Under the overhanging top of a glazed kitchen cupboard runs a moulding. It finishes the front, closes the opening above the doors and carries their stop. Depths are from the sides' front edges, heights from the top's underside.

- The top overhangs 23.5 mm in front and 18.5 beyond each side.
- The sides are 22 thick, with inner faces 704 apart, and run up to the top.
- The doors' upper edges are at -19, their fronts flush with the sides. They need a 3 mm gap.
- A stop block hangs below, held by two screws 25 each side of the centre and 30 behind the front edges. They bite 11 mm.
- The top can take screws from below.
- Loads: its own weight and the knock of closing doors.
- Wiped with a damp cloth; 5,000 a year.

The doors leave 16 mm of height, which suits one strip of 16 mm MDF, 762 x 54. Its nose stands 12 mm in front of the sides and 7 mm beyond them, so the top steps out by a further 11.5 mm at the front and both ends.

Behind the nose a tongue reaches 42 mm back between the sides, to carry the stop's screws. The notches round the sides have 7 mm corners from the cutter. A corner tight against a side would foul it, so the tongue ends 7 mm short of each side and the radius falls in that gap.

A cove 12 high and 5 deep runs along the front and both ends and leaves a 4 mm lip above. It opens downwards, so a round-nosed cutter can reach it in the same setting as the notches. Four countersunk screws go up into the top. Two pilots 13 deep take the stop without breaking through.

CAD program (FreeCAD, mm):

```python
"""Crown: the moulding under the top.

The origin is the middle of its lower rear edge, 42 behind the sides' front edges
and 16 below the top's underside. Y points to the rear, Z up.
"""

import FreeCAD as App
import Part
from FreeCAD import Vector

SIDE, BOARD = 22, 16
PLAY = 0.5  # between two boards that are each located by their own dowels or screws
HUTCH_W = 748
HUTCH_IN = HUTCH_W - 2 * SIDE
CROWN_W, COVE_R, COVE_H = 762, 5, 12
CROWN_NOSE, CROWN_IN, NOTCH_R = 12, 42, 7  # the strip stands before the sides, and reaches in between them
CROWN_SCREW_X, CROWN_SCREW_EDGE = (-300, -100, 100, 300), 15
NOTCH_W, NOTCH_D = (CROWN_W - HUTCH_IN) / 2 + NOTCH_R, CROWN_IN + PLAY
STOP_W = 24
STOP_SCREW_X = 25
BUMPER_H = 2
SCREW_D, SCREW_CLEAR, PILOT, PILOT_DEPTH = 3.5, 3.8, 2.5, 13
X, Y, Z = Vector(1, 0, 0), Vector(0, 1, 0), Vector(0, 0, 1)
HANDS = (-1, 1)

STOP_SCREW_Y = BOARD + BUMPER_H + STOP_W / 2 - CROWN_IN

depth = CROWN_IN + CROWN_NOSE
crown = Part.makeBox(CROWN_W, depth, BOARD, Vector(-CROWN_W / 2, -depth, 0))

# notched round the sides
for s in HANDS:
    notch = Part.makeBox(2 * NOTCH_W, 2 * NOTCH_D, BOARD, Vector(s * CROWN_W / 2 - NOTCH_W, -NOTCH_D, 0))
    upright = [e for e in notch.Edges if e.BoundBox.ZLength > BOARD / 2]
    crown = crown.cut(notch.makeFillet(NOTCH_R, upright))

# cove along the front and both ends
for middle, across, way in (
    (Vector(0, -depth, 0), Y, X),
    (Vector(-CROWN_W / 2, 0, 0), X, Y),
    (Vector(CROWN_W / 2, 0, 0), X, Y),
):
    half = across * COVE_R
    low = middle - Z * COVE_H
    spring = middle + Z * (COVE_H - COVE_R)
    arc = Part.Arc(spring - half, middle + Z * COVE_H, spring + half).toShape()
    sides = Part.makePolygon([spring + half, low + half, low - half, spring - half])
    profile = Part.Face(Part.Wire([arc] + sides.Edges))
    cove = profile.translated(way * -CROWN_W).extrude(way * (2 * CROWN_W))
    crown = crown.cut(cove)

# screw holes from the underside
for x in CROWN_SCREW_X:
    place = Vector(x, -CROWN_SCREW_EDGE, 0)
    hole = Part.makeCylinder(SCREW_CLEAR / 2, BOARD, place)
    sink = Part.makeCone(SCREW_D, 0, SCREW_D, place)
    crown = crown.cut(hole.fuse(sink))
for s in HANDS:
    crown = crown.cut(Part.makeCylinder(PILOT / 2, PILOT_DEPTH, Vector(s * STOP_SCREW_X, STOP_SCREW_Y, 0)))

result = crown
Part.show(result)
```
